Four 4 mm air hoses in a robot's upper arm must come apart for service, so their bulkhead unions need a holder. It stands on a steel plate with two M3 studs 10 mm apart, under a cover whose inside is 32.5 mm above the plate, and the hoses run along the plate, square to the line of the studs. Each union has an 8 mm thread, a 9 mm hexagon with a head 9 mm long on one side, and a nut 10 mm across flats on the other; the studs' nuts are 5.5 mm across flats. Air is at 7 bar, and all four hoses may come off on one side at once. We build 400 arms a year, with one holder in each.

With all hoses off on one side, the air pushes with 4 × 0.7 × 12.6 = 35 N. That is little, so an angle of 1.5 mm DC01 sheet will do, laser cut and bent once.

- **Tongue:** 26 mm wide and 30 mm high, which leaves 2.5 mm under the cover. Across the lower holes 9.6 mm of width is left. The upper two unions' 18 N, with a lever of 12 mm, gives about 60 MPa there.
- **Holes:** four of 8.2 mm in a square of 12 mm pitch. The nuts measure 11.5 mm over their corners, so they pass each other however they are turned. The lower row stands 11 mm up, clear of the bend.
- **Foot:** 22 mm long, with two 3.4 mm holes 16 mm from the tongue's outer face. A union's head reaches to 10.5 mm and the stud's nut begins at 12.8 mm, so a socket goes straight down while the hoses are off.
- **Bend:** 1.5 mm inside radius, equal to the sheet.

The model, in CadQuery:

```python
"""Union bracket."""

import cadquery as cq

SHEET = 1.5
CLEAR = {2.5: 2.9, 3: 3.4, 4: 4.5, 5: 5.5, 8: 9}
width = 26
foot = 22
height = 30
screws = [(-5, -16), (5, -16)]
unions = [(x, z) for z in (11, 23) for x in (-6, 6)]
FITTING_HOLE = 8.2

bracket = (
    cq.Workplane("YZ")
    .moveTo(-foot, 0)
    .lineTo(-2 * SHEET, 0)
    .tangentArcPoint((0, 2 * SHEET), relative=False)
    .lineTo(0, height)
    .lineTo(-SHEET, height)
    .lineTo(-SHEET, 2 * SHEET)
    .tangentArcPoint((-2 * SHEET, SHEET), relative=False)
    .lineTo(-foot, SHEET)
    .close()
    .extrude(width / 2, both=True)
)

screw_holes = cq.Workplane("XY").pushPoints(screws).circle(CLEAR[3] / 2).extrude(SHEET)
union_holes = cq.Workplane("XZ").pushPoints(unions).circle(FITTING_HOLE / 2).extrude(SHEET)

result = bracket.cut(screw_holes).cut(union_holes)
```
